In a gas stick for chip tools, this block takes very pure, partly corrosive gas from one bolted-on component and passes it up into the next, between vacuum and 10 bar. From the middle of its underside, two ports face up at 7 either way along the flow and 15 high; each needs a 7.8 mm counterbore 1 deep with a 0.2 high sealing bead 5.8 across, and takes two M4 bolts, 10.9 to either side, that reach up to 5.2 in and pull 3.75 kN each. The plate below offers 3 mm dowels standing 3 high at (-6, 5) and (6, -5), and M4 threads 6.8 to either side of the middle; components cover most of the top with a 0.3 gap, room is 30 wide and 40 long, wetted metal must be Ra 0.25 µm, test helium must reach each seal, and 2,000 are needed a year.

Gas has to go down one port and up the other, so two 3.5 mm holes slant in from the ports and meet in a V, 4.5 above the underside. Each is drilled through its own port and starts inside the bead, so no drill hole needs a welded plug, and about 2.7 mm of floor is left.

The block is milled from 316L bar, which resists these gases and has no casting pores to leak, and is then electropolished. It is 24 long, 28.6 wide and 15 high.

The two fixing screws stand between the ports, partly under the components. Their recesses are 6.5 deep, which puts a 4 mm M4 head 2.5 below the top. The dowel holes are 3.03 wide and 4.5 deep, so the block seats on the plate and not on the pins. The M4 threads are 7.5 deep for bolts that reach 5.2. A groove 1 wide and 0.3 deep runs from each counterbore to the block's end and lets test helium in.

CAD program (build123d, mm):

```python
"""Long block."""

from collections import namedtuple
from math import radians, tan
from build123d import *

UP = (0, 0, 1)
DOWN = (0, 0, -1)
ON_BASE = (Align.CENTER, Align.CENTER, Align.MIN)
PITCHES = {3: 0.5, 4: 0.7, 5: 0.8, 12: 1.75, 26: 0.75}  # every other thread has the fine pitch
FINE = 1
DRILL_ANGLE = 140
WIDTH = 28.6
BOLT_Y = 10.9
BOLT = 4
BOLT_HOLE = 4.5
SEAL_D, SEAL_DEPTH, PORT_D, PORT_DEPTH = 7.8, 1, 4.6, 2
BEAD_D, BEAD_W, BEAD_H, BEAD_FLANK = 5.8, 0.2, 0.2, 0.6  # the W-seal bead on each port's floor; its burnishing to 300 HV is left out
SLANT_D = 3.5
SLANT_Z = 1.3
LEAK_GROOVE = 1, 0.3  # lets test helium in at each seal
BLOCK_H = 15
BLOCK_END = 5
LONG_SPAN = 14
FIXING_Y = 6.8
FIXING_D = 7.5
FIXING_DEPTH = 6.5
VEE_Z = 4.5
BOLT_DEPTH = 7.5
PIN_D = 3
PIN_FIT = 0.03
DOWELS = ((-6, 5), (6, -5))
DOWEL_OUT = 3
Bore = namedtuple("Bore", "at way d depth kind lead", defaults=["drill", None])


def pitch(d):
    return PITCHES.get(d, FINE)


def point(d):
    """Height of a drill's point."""
    return d / 2 / tan(radians(DRILL_ANGLE / 2))


def port(x, z=0, way=UP, depth=PORT_DEPTH, floor=SEAL_DEPTH):
    """A W-seal port: counterbore with its bead, and bore."""
    return [Bore((x, 0, z), way, SEAL_D, floor, "seal"), Bore((x, 0, z), way, PORT_D, depth)]


def pair(x, z, way, d, depth, kind="drill", y=BOLT_Y):
    return [Bore((x, s * y, z), way, d, depth, kind) for s in (-1, 1)]


def slant(x, to_x, to_z, d=SLANT_D, z=SLANT_Z):
    """A passage drilled aslant from the floor of a port to a little past where it meets the next."""
    run = Vector(to_x - x, 0, to_z - z)
    return Bore((x, 0, z), tuple(run.normalized()), d, run.length + d / 4)


def block_holes(span):
    holes = pair(0, BLOCK_H, DOWN, FIXING_D, FIXING_DEPTH, "flat", FIXING_Y) + pair(0, BLOCK_H, DOWN, BOLT_HOLE, BLOCK_H, y=FIXING_Y)
    for x in (-span / 2, span / 2):
        holes += port(x, BLOCK_H, DOWN) + pair(x, BLOCK_H, DOWN, BOLT, BOLT_DEPTH, "tap") + [slant(x, 0, VEE_Z, z=BLOCK_H - SLANT_Z)]
    return holes + [Bore((x, y, 0), UP, PIN_D + PIN_FIT, DOWEL_OUT + 1.5, "ream") for x, y in DOWELS]


def bead(top):
    """The section of a port's bead, from its outer edge down its flank into the bore."""
    r = BEAD_D / 2
    return [(r, top), (r - BEAD_W, top), (r - BEAD_W - BEAD_FLANK, top + BEAD_FLANK)]


def holes(bores):
    """Cuts holes into the part that is being built."""
    for at, way, d, depth, kind, lead in bores:
        floors = [[(d / 2, depth), (0, depth + (kind == "drill") * point(d))]]
        if kind == "tap":
            small, deep = d - (lead or pitch(d)), depth + 2 * (lead or pitch(d))
            floors.append([(small / 2, deep), (0, deep + point(small))])
        if kind == "seal":
            floors = [[(d / 2, depth), (BEAD_D / 2, depth), *bead(depth - BEAD_H), (0, depth - BEAD_H + BEAD_FLANK)]]
        back = 0 if max(map(abs, way)) == 1 else d / 2  # a slanted drill enters through the counterbore
        for floor in floors:
            with BuildSketch(Plane.XZ) as tool:
                Polygon((0, -back), (floor[0][0], -back), *floor, align=None)
            add(Plane(at, z_dir=way) * Rot(0, 0, 50) * Solid.revolve(tool.sketch.face(), 360, Axis.Z), mode=Mode.SUBTRACT)


def slot(a, b, width, z, depth):
    """A milled groove from a to b, down from z."""
    with BuildSketch(Plane.XY.offset(z)) as waste:
        SlotCenterPoint((Vector(a) + Vector(b)) / 2, b, width)
    extrude(waste.sketch, depth, dir=DOWN, mode=Mode.SUBTRACT)


def leak_grooves(span):
    return [((s * (span / 2 + PORT_D / 2 + 1), 0), (s * (span / 2 + BLOCK_END + 1), 0)) for s in (-1, 1)]


span = LONG_SPAN

with BuildPart() as p:
    Box(span + 2 * BLOCK_END, WIDTH, BLOCK_H, align=ON_BASE)
    holes(block_holes(span))
    for ends in leak_grooves(span):
        slot(*ends, LEAK_GROOVE[0], BLOCK_H, LEAK_GROOVE[1])

result = p.part
```
